Closes the top of the oil swivel in a rotating grab and keeps its bearing in place.

- Swivel body: 120 mm outside, 80 mm bore; datum is its top face. Four M8 threads, 16 mm deep, on a 100 mm circle.
- Bearing 80 x 50 x 16 mm in that bore, its upper side 4 mm below the datum. Its outer ring is 71 mm inside and stands still.
- The rotor turns in the inner ring and ends 3 mm above the datum; its circlip sweeps a 63 mm circle.
- The rotor's weight rests on a shoulder of the body. The cover only resists upward kicks from the hoses, under 1 kN.
- Damp, dusty housing. 150 a year.

Two things touch this cover and one must not: it centres in the bore, bears on the outer ring, and stays clear of everything that turns.

A 79.9 mm spigot, 4 mm long, does the first two. It is hollowed to 72 mm, so only a narrow rim reaches the bearing, and that rim meets the standing ring alone. The hollow runs on to 5 mm above the joint. The rotor's end gets 2 mm of air and the circlip more than 4 mm all round.

The disc is 12 mm thick, which leaves 7 mm over the hollow, ample for 1 kN. It is as wide as the body, with four 9 mm holes for M8 screws. Every surface but the holes is round, so it is turned from C45 bar and drilled, then zinc plated against the damp.

CAD program (CadQuery, mm):

```python
"""Swivel cover."""

import math
import cadquery as cq


def polar(centre, radius, angle):
    return centre[0] + radius * math.cos(math.radians(angle)), centre[1] + radius * math.sin(math.radians(angle))


FIT = 0.1  # clearance on the diameter, taken off the spigot
LEAD = 1
SWIVEL_D = 120
SWIVEL_H = 130
BEARING_OUT = 80
BEARING_W = 16
BEARING_Z = 110
COVER_T = 12
COVER_ROOM = 5
COVER_ROOM_D = 72
COVER_CIRCLE = 100
CORNERS = (45, 135, 225, 315)
COVER_SCREWS = [polar((0, 0), COVER_CIRCLE / 2, a) for a in CORNERS]


def section(*points):
    """Half the section of a round piece, from its (diameter, z) corners."""
    return cq.Workplane("XZ").polyline([(d / 2, z) for d, z in points]).close()


COVER_SPIGOT = SWIVEL_H - BEARING_Z - BEARING_W
COVER_OUTSIDE = [(BEARING_OUT - FIT - LEAD, -COVER_SPIGOT), (BEARING_OUT - FIT, LEAD / 2 - COVER_SPIGOT),
    (BEARING_OUT - FIT, 0), (SWIVEL_D, 0), (SWIVEL_D, COVER_T - LEAD), (SWIVEL_D - 2 * LEAD, COVER_T)]

cover = (
    section((0, COVER_ROOM), (COVER_ROOM_D, COVER_ROOM), (COVER_ROOM_D, -COVER_SPIGOT), *COVER_OUTSIDE, (0, COVER_T))
    .revolve(360, (0, 0), (0, 1))
    .faces(">Z").workplane(origin=(0, 0, COVER_T))
    .pushPoints(COVER_SCREWS)
    .hole(9)
)

result = cover
```
